A drone's battery is strapped onto a smooth, hard deck and must neither slide nor chafe. Three pads in a row, 20.3 mm apart along the deck's middle, share a load of 30 N from pack and strap. The deck is 22 mm wide at its narrowest. Round the middle pad's centre, countersunk screw holes 4 mm across lie on a 20 mm square and must stay free. The pads live outdoors and stay on the deck when the battery is changed. That makes 1,500 a year.

Each pad carries 10 N. I cut it from self-adhesive EPDM sheet 1.5 mm thick, a rubber that stands weather and grips the pack. The adhesive covers the whole back, so the deck needs no holes for it.

The shape is a diagonal cross, 19.3 mm over the tips with arms 6 mm wide. Its area is about 2 × 19.3 × 6 − 36 = 196 mm², so the pressure is only 0.05 MPa. It covers about 17 mm in each direction, which fits the 22 mm deck and leaves 3 mm between neighbours. A full square of that reach would come right up to the rims of the countersinks, while the cross stays over 2 mm clear.

A steel-rule die cuts the outline in one stroke. The corners are rounded 0.9 mm, so they give a fingernail or the strap less to lift.

The model, in OpenSCAD:

```openscad
// Battery pad. Cut from self-adhesive sheet; the knife draws its upper edge round.

$fn = 96;

PAD_SPAN = 19.3;
PAD_W = 6;
PAD_H = 1.5;
PAD_CORNER = 0.9;
PAD_EDGE = 0.4;

eps = 0.01;
arc_angles = [for (i = [0 : $fn / 4]) i * 360 / $fn];

// An upright post with a rounded upper edge.
module corner_post(r, height, edge) {
    rotate_extrude()
        polygon(concat(
            [[0, 0], [r, 0]],
            [for (a = arc_angles)
                [r - edge + edge * cos(a), height - edge + edge * sin(a)]],
            [[0, height]]
        ));
}

// One bar of the cross, along x.
module arm(span, width, height, end_radius, edge) {
    hull()
        for (x = [-1, 1], y = [-1, 1])
            translate([x * (span / 2 - end_radius), y * (width / 2 - end_radius), 0])
                corner_post(end_radius, height, edge);
}

// Cutter for an inner corner, flaring out over the rounded upper edge.
module root_cutter(r, height, edge) {
    rotate_extrude()
        polygon(concat(
            [[0, -eps], [r, -eps]],
            [for (a = arc_angles)
                [r + edge - edge * cos(a), height - edge + edge * sin(a)]],
            [[r + edge, height + eps], [0, height + eps]]
        ));
}

// Fills the inner corner between two arms.
module root(width, height, root_radius, edge) {
    reach = width / 2 + root_radius;
    difference() {
        cube([reach, reach, height]);
        translate([reach, reach, 0])
            root_cutter(root_radius, height, edge);
    }
}

// A diagonal cross with rounded corners.
module cross(span, width, height, end_radius, root_radius, edge) {
    rotate([0, 0, 45])
        union() {
            for (angle = [0, 90])
                rotate([0, 0, angle])
                    arm(span, width, height, end_radius, edge);
            for (angle = [0 : 90 : 270])
                rotate([0, 0, angle])
                    root(width, height, root_radius, edge);
        }
}

cross(PAD_SPAN, PAD_W, PAD_H, PAD_CORNER, PAD_CORNER, PAD_EDGE);
```
